This housing is the control panel of a driverless truck, at standing height. Datum: the rear face of an upright steel plate, 270 mm wide, which closes its back; heights are from the floor.

Four steel lugs with M5 threads stand on the plate at heights 1,025 and 1,180. Their outer faces are 131.9 mm from the centre line, 12.3 mm out, and lean in by 3° away from the plate. A shelf lies above at 1,248. Cables come down through its slot, 96 mm wide and ending 56 mm out. The truck's deck lies below, at 989.7 by the plate and falling 10° away from it.

It holds a touch screen (glass 111 × 81, case 30 deep, M4 at 128 × 92), six 22 mm push buttons, a key switch, a socket and a sounder. Loads are fingers and knocks. 100 a year; steel moulds are out.

A hollow, rounded shell at this number suits vacuum forming: ABS sheet over a cheap mould. It has to leave the mould, so sides and top slope by 3°, which matches the lugs, and edges are rounded to 12 mm. The wall is 2.5 mm.

The shell stands 121 mm out. The screen's back is then 32 mm beyond the cable slot, room for cables to bend down. A notch in the top, 100 mm wide, lets them in. The top edge ends 2 mm under the shelf, and the lower edge is trimmed 1 mm above the sloping deck; its last 8 mm are cut level, so the gap grows to 2.4 mm under the face.

The screen sits in the middle of the face, with the key below it and the buttons in a row at 40 mm pitch. Socket and sounder go in the sides. Buttons, key switch, socket and sounder share one 22.5 mm hole size. Four side screws release the whole panel.

The part in FreeCAD (millimetres):

```python
"""Screen housing.

The plate's rear face is at y = 162 (CONSOLE_FRONT), and y grows away from it; z is the height from the floor, and x = 0 the centre line.
"Front" in the names is the side toward the plate, "rear" the panel's face.
"""

import math
import FreeCAD as App
import Part
from FreeCAD import Vector

BASE_REAR = 378
DRAFT = 3
SLOPE = 10
DECK_FRONT = 158
DECK_Z = 964
DECK_H = 26
WALL_Y = 150
TIE_T = 12
SHELL_WALL = 2.5
SHELL_LUG = (16, 24, 6)
RUN_ON = 22
CONSOLE_GAP = 0.3
CONSOLE_HALF, CONSOLE_REAR, CONSOLE_TOP, CONSOLE_BROW, CONSOLE_R = 135, 283, 1246, (45, 26), 12
CONSOLE_FRONT = WALL_Y + TIE_T
CONSOLE_SCREW_Z, CONSOLE_NOTCH = (1025, 1180), (100, 218)
SCREEN, SCREEN_R, SCREEN_Z, SCREEN_HOLES = (112, 82), 3.5, 1113, (128, 92)
BUTTON_PITCH, BUTTON_Z, KEY_AT, SOCKET_AT = 40, 994, (43, 1044), (238, 1021)
BARREL_HOLE = 22.5  # panel hole of IEC 60947-5-1
CLEAR = {3: 3.4, 4: 4.5, 5: 5.5, 6: 6.6, 8: 9, 10: 11, 12: 13, 16: 17.5}
REAR = Vector(0, 1, 0)
RIGHT = Vector(1, 0, 0)
SIDES = (1, -1)


def tan(degrees):
    return math.tan(math.radians(degrees))


def grid(across, along, x=0, y=0):
    return [(x + i * across / 2, y + j * along / 2) for i in SIDES for j in SIDES]


def mirrored(points):
    """The outline whose right half is given."""
    return [*points, *[(-x, y) for x, y in reversed(points)]]


def block(x, y, z):
    """A box between two values on each axis."""
    return Part.makeBox(x[1] - x[0], y[1] - y[0], z[1] - z[0], Vector(x[0], y[0], z[0]))


def bore(diameter, places):
    """Holes through the wall, each against the normal of its place (point, normal)."""
    return [Part.makeCylinder(diameter / 2, SHELL_WALL + 1, at + normal * 0.5, normal * -1) for at, normal in places]


def outline(points):
    """A flat face at x = 0 through points (y, z), or (y, z, radius) for a round corner."""
    corners = [Vector(0, p[0], p[1]) for p in points]
    ends = []
    arcs = []
    for i, point in enumerate(points):
        corner = corners[i]
        if len(point) == 2:
            ends.append((corner, corner))
            arcs.append(None)
            continue
        radius = point[2]
        before = (corners[i - 1] - corner).normalize()
        after = (corners[(i + 1) % len(corners)] - corner).normalize()
        half_turn = (math.pi - before.getAngle(after)) / 2
        start = corner + before * (radius * math.tan(half_turn))
        end = corner + after * (radius * math.tan(half_turn))
        middle = corner + (before + after).normalize() * (radius / math.cos(half_turn) - radius)
        ends.append((start, end))
        arcs.append(Part.Arc(start, middle, end).toShape())
    edges = []
    for i, arc in enumerate(arcs):
        edges.append(Part.LineSegment(ends[i - 1][1], ends[i][0]).toShape())
        if arc:
            edges.append(arc)
    return Part.Face(Part.Wire(edges))


def extrude_across(face):
    """A flat face at x = 0 extruded to both sides, beyond the housing's width."""
    return face.translated(RIGHT * (-2 * CONSOLE_HALF)).extrude(RIGHT * (4 * CONSOLE_HALF))


DECK = App.Placement(Vector(0, DECK_FRONT, DECK_Z), App.Rotation(Vector(1, 0, 0), -SLOPE))


def on_deck(along, height):
    point = DECK.multVec(Vector(0, along, height))
    return point.y, point.z


SLANT = math.cos(math.radians(DRAFT)), math.sin(math.radians(DRAFT))


def console_side(side, y, z):
    return Vector(side * (CONSOLE_HALF - (y - CONSOLE_FRONT) * tan(DRAFT)), y, z), Vector(side * SLANT[0], SLANT[1], 0)


SHELL_SCREW_UP = SHELL_LUG[1] / 2 * SLANT[0] + (SHELL_WALL + SHELL_LUG[2]) * SLANT[1]
CONSOLE_SCREWS = [console_side(s, CONSOLE_FRONT + SHELL_SCREW_UP, z) for s in SIDES for z in CONSOLE_SCREW_Z]
SCREEN_SCREWS = [(Vector(x, CONSOLE_REAR, z), REAR) for x, z in grid(*SCREEN_HOLES, 0, SCREEN_Z)]
BUTTONS = [(Vector((k - 2.5) * BUTTON_PITCH, CONSOLE_REAR, BUTTON_Z), REAR) for k in range(6)]
KEY_SWITCH = (Vector(KEY_AT[0], CONSOLE_REAR, KEY_AT[1]), REAR)
PENDANT_SOCKET, SOUNDER = (console_side(s, *SOCKET_AT) for s in SIDES)


def console_foot(y):
    """The housing's lower edge follows the deck."""
    foot_y, foot_z = on_deck(0, DECK_H + 1)
    return foot_z - (y - foot_y) * tan(SLOPE)


def console_body(inset):
    """The screen housing as a solid that runs on at its open back, toward the plate, and at its open bottom."""
    front, low, brow = CONSOLE_FRONT - RUN_ON, console_foot(CONSOLE_REAR) - RUN_ON, CONSOLE_REAR - CONSOLE_BROW[0]
    top = [(y, CONSOLE_TOP - (y - CONSOLE_FRONT) * tan(DRAFT)) for y in (brow, front)]
    profile = outline([(front, low - 8), (CONSOLE_REAR, low), (CONSOLE_REAR, CONSOLE_TOP - CONSOLE_BROW[1], 25), (*top[0], 25), top[1]])
    corners = [Vector(x, y, 0) for x, y in mirrored([(CONSOLE_HALF - (y - CONSOLE_FRONT) * tan(DRAFT), y) for y in (0, BASE_REAR)])]
    plan = Part.Face(Part.makePolygon([*corners, corners[0]]))
    if inset:
        profile = profile.makeOffset2D(-inset)
        plan = plan.makeOffset2D(-inset)
    body = extrude_across(profile).common(plan.extrude(Vector(0, 0, 2 * CONSOLE_TOP)))
    # the side edges, except those at the open back and bottom
    edges = [e for e in body.Edges if abs(e.CenterOfMass.x) > 1 and e.CenterOfMass.y > front + 5 and e.CenterOfMass.z > low + 5]
    return body.makeFillet(CONSOLE_R - inset, edges)


housing = console_body(0).cut(console_body(SHELL_WALL))

foot = [(y, console_foot(min(y, CONSOLE_REAR - 8))) for y in (CONSOLE_FRONT + CONSOLE_GAP, CONSOLE_REAR - 8, BASE_REAR)]
trim = outline([*foot, (BASE_REAR, 2 * CONSOLE_TOP), (CONSOLE_FRONT + CONSOLE_GAP, 2 * CONSOLE_TOP)])
housing = housing.common(extrude_across(trim))

window = block(
    (-SCREEN[0] / 2, SCREEN[0] / 2),
    (CONSOLE_REAR - SHELL_WALL - 1, CONSOLE_REAR + 1),
    (SCREEN_Z - SCREEN[1] / 2, SCREEN_Z + SCREEN[1] / 2),
)
window = window.makeFillet(SCREEN_R, [e for e in window.Edges if abs(e.CenterOfMass.x) > 1 and abs(e.CenterOfMass.z - SCREEN_Z) > 1])
notch = block((-CONSOLE_NOTCH[0] / 2, CONSOLE_NOTCH[0] / 2), (CONSOLE_FRONT, CONSOLE_NOTCH[1]), (CONSOLE_TOP - 10, CONSOLE_TOP))

housing = housing.cut([
    window,
    *bore(BARREL_HOLE, [*BUTTONS, KEY_SWITCH, PENDANT_SOCKET, SOUNDER]),
    *bore(CLEAR[5], CONSOLE_SCREWS),
    *bore(CLEAR[4], SCREEN_SCREWS),
    notch,
])

result = housing
Part.show(result)
```
